- The moving contact of a 63 A breaker; 300,000 a year.
- Datum: axis of its 2 mm steel shaft, breaker on; x toward the supply, z up.
- Fixed silver contact: face at x = -4.8, centred at z = -18.5, 4 mm high. The arm must overrun it by 2 to 3 mm before play, so that a spring sets the force.
- Spring, 3 mm inside diameter, presses down at x = 8, z = 0.5 with 12 N open and 15 N closed.
- A pad under the arm at x = 6.5 to 9.5, z = -2.5 stops it when open.
- A 6 mm² braid is brazed to the edge at x = 3.6, z = -7.2 to -10.5.
- A 3 mm trip bar at x = -5, z = -7 strikes the arm open on a short circuit.
- Neighbours leave 2.3 mm along the shaft.
- The arc must leave the contact downward.

Everything the arm touches lies in one plane, so it is a flat blank of 2 mm copper with a 2.1 mm bore, free on the shaft. No bends are needed.

Current flows only from the braid to the nose. The narrowest place between them is about 3.9 mm wide, so 7.9 mm² carries 63 A at 8 A/mm².

The nose is rounded to 2.9 mm, so it meets the flat fixed contact well at any angle that play and wear leave. It does not roll or wipe there: the shaft's axis is fixed in the case, so the arm stops where it touches, and the overrun only compresses the spring. Unloaded, the nose reaches 2.6 mm past the contact's face. The spring's 15 N at 8 mm then gives 6.5 N at 18.5 mm.

A tail carries the spring. A 2 mm wide peg on it centres the coil; its square section is 2.8 mm over the corners, inside the 3 mm bore. Below the nose the arm runs on to a tip for the arc to move down. Silver plating would keep the contact surface conductive only until arcs burn it off the nose. Bare copper then oxidises there, with no wipe to clean it, and the contact can overheat at 63 A. The nose therefore has a facing of silver-tin oxide, 1 mm thick at its middle, brazed to a flat seat 4.9 mm long and as wide as the arm's 2 mm. The facing's back is fine silver, which takes the braze. Its face has the 2.9 mm rounding and runs out flush with the copper at both ends, so the arc meets no step on its way down. The rest of the copper needs no plating.

The model is the copper alone, cut back for the facing; the nose's rounding and reach given above are with the facing on.

The model, in CadQuery:

```python
"""Contact arm."""

import cadquery as cq

ARM_BORE = 2.1
AXLE = (8, 49)
ARM_T = 2
CONTACT_Z = 30.5
CONTACT_X = 2.2
TIP_T = 1
NOSE_R = 3
WIPE = 3
ARM_EDGE, ARM_TAIL, PRESS_X = 3.6, (-2.5, 0.5), 8


def outline(*corners):
    """A plate ARM_T thick with these corners; a third number rounds that corner."""
    body = cq.Workplane("XZ").polyline([c[:2] for c in corners]).close().extrude(ARM_T / 2, both=True)
    for x, z, r in (c for c in corners if len(c) > 2):
        body = body.edges(cq.selectors.NearestToPointSelector((x, 0, z))).fillet(r)
    return body


ARM_NOSE = (CONTACT_X + TIP_T - WIPE + NOSE_R - AXLE[0], CONTACT_Z - AXLE[1])
# Flat seat for the silver-tin oxide facing, which is brazed on and fills the nose out by 1 at its middle
SEAT = [(ARM_NOSE[0] - 0.94, ARM_NOSE[1] + 2.8), (ARM_NOSE[0] - 2.17, ARM_NOSE[1] - 1.95)]
ARM = [(-3.2, 3, 3), (-2.5, -8.6, 1), (-0.6, -10.7, 1), *SEAT,
       (ARM_NOSE[0] - 1.7, -22, 1.5), (ARM_NOSE[0] + 2.2, -21, 2), (ARM_EDGE, -11, 4), (ARM_EDGE, ARM_TAIL[0], 1), (10.5, ARM_TAIL[0], 1), (10.5, ARM_TAIL[1], 0.3), (PRESS_X + 1, ARM_TAIL[1]),
       (PRESS_X + 1, 2.3, 0.5), (PRESS_X - 1, 2.3, 0.5), (PRESS_X - 1, ARM_TAIL[1]), (3.4, ARM_TAIL[1], 0.5), (2, 3, 1.5)]

arm = outline(*ARM).cut(cq.Workplane("XZ").circle(ARM_BORE / 2).extrude(ARM_T, both=True))

result = arm
```
